A paving clamp hangs from a sprung bridge that nods slightly between two upright plates on the clamp's tower. Design that plate. All positions count from the bridge's pivot axis, toward the bed side and downward.
- Pivot: an M16 bolt at the datum.
- Stop: an M16 bolt, 370 mm toward the bed and 64 mm down.
- The tower's flat roof lies 110 mm down and runs from 25 to 315 mm.
- The rotator's cross bolt can stand at 141, 197 or 253 mm, always 50 mm down. Its 30 mm washer lies in the plane of this plate, must stay reachable, and moves up to 5.5 mm as the bridge nods.
- Clamp and load weigh 7 kN. Up to 4.8 kN of it comes on the stop bolt, shared by two plates.
- 600 a year, outdoors.

Two bolts stand beyond the ends of the roof, and between them the cross bolt must stay free. That gives a low saddle with a horn at each end, laser-cut from 6 mm S355 and welded along the roof.

The saddle's upper edge lies 76 mm below the pivot. The cross bolt's washer reaches down to 65 mm, so 11 mm remain in the flat part, more than the bridge's nod takes. Toward the pivot the edge rises in a 150 mm radius, and the bolt's place at 141 mm lies over this rise. It is the tightest: the washer has 6.4 mm there at rest, and 3.3 mm when the bridge has nodded down.

The stop's horn is the weak place. It reaches 55 mm past the roof and carries 2.4 kN. At the roof's end the plate is about 35 mm high: 2,400 N x 55 mm / 1,225 mm³ = 108 MPa, which leaves room for jolts. The pivot's horn overhangs only 25 mm.

Both bolt holes are 16.5 mm. A 28 mm hole lies at the root of the pivot's horn.

CAD program (CadQuery, mm):

```python
"""Bridge cheek, drawn about the pivot's axis: x points away from the bed side, and y up.

The constants count from the clamp's own zero, and the pivot's place is taken off them.
"""

import math
import cadquery as cq

ROOF_TOP = 480
ROOF_X = (-160, 130)
BRIDGE_T = 6
BRIDGE_PIVOT = (155, 590)
BRIDGE_STOP = (-215, 526)


def belt(*circles):
    """An outline as a belt would lie anticlockwise round circles (x, y, r); a negative r is a hollow, r = 0 a corner."""
    runs = []
    for (x0, y0, r0), (x1, y1, r1) in zip(circles, circles[1:] + circles[:1]):
        angle = math.atan2(y1 - y0, x1 - x0) - math.acos((r0 - r1) / math.hypot(x1 - x0, y1 - y0))
        ox, oy = math.cos(angle), math.sin(angle)
        runs.append(((x0 + ox * r0, y0 + oy * r0), (x1 + ox * r1, y1 + oy * r1)))
    outline = cq.Workplane("XY").moveTo(*runs[0][0])
    for (_, b), (c, _), circle in zip(runs, runs[1:] + runs[:1], circles[1:] + circles[:1]):
        outline = outline.lineTo(*b)
        if circle[2]:
            outline = outline.tangentArcPoint(c, relative=False)
    return outline.close()


def less(p, origin):
    return tuple(a - b for a, b in zip(p, origin))


SPINE_TOP = 514

ring = [(*BRIDGE_PIVOT, 24), (-20, SPINE_TOP + 150, -150), (-150, SPINE_TOP + 40, -40), (*BRIDGE_STOP, 20), (ROOF_X[0], ROOF_TOP, 0), (ROOF_X[1], ROOF_TOP, 0)]

result = (
    belt(*[(*less(c[:2], BRIDGE_PIVOT), c[2]) for c in ring])
    .pushPoints([(0, 0), less(BRIDGE_STOP, BRIDGE_PIVOT)])
    .circle(16.5 / 2)
    .pushPoints([(-56, -68)])
    .circle(28 / 2)
    .extrude(BRIDGE_T / 2, both=True)
)
```
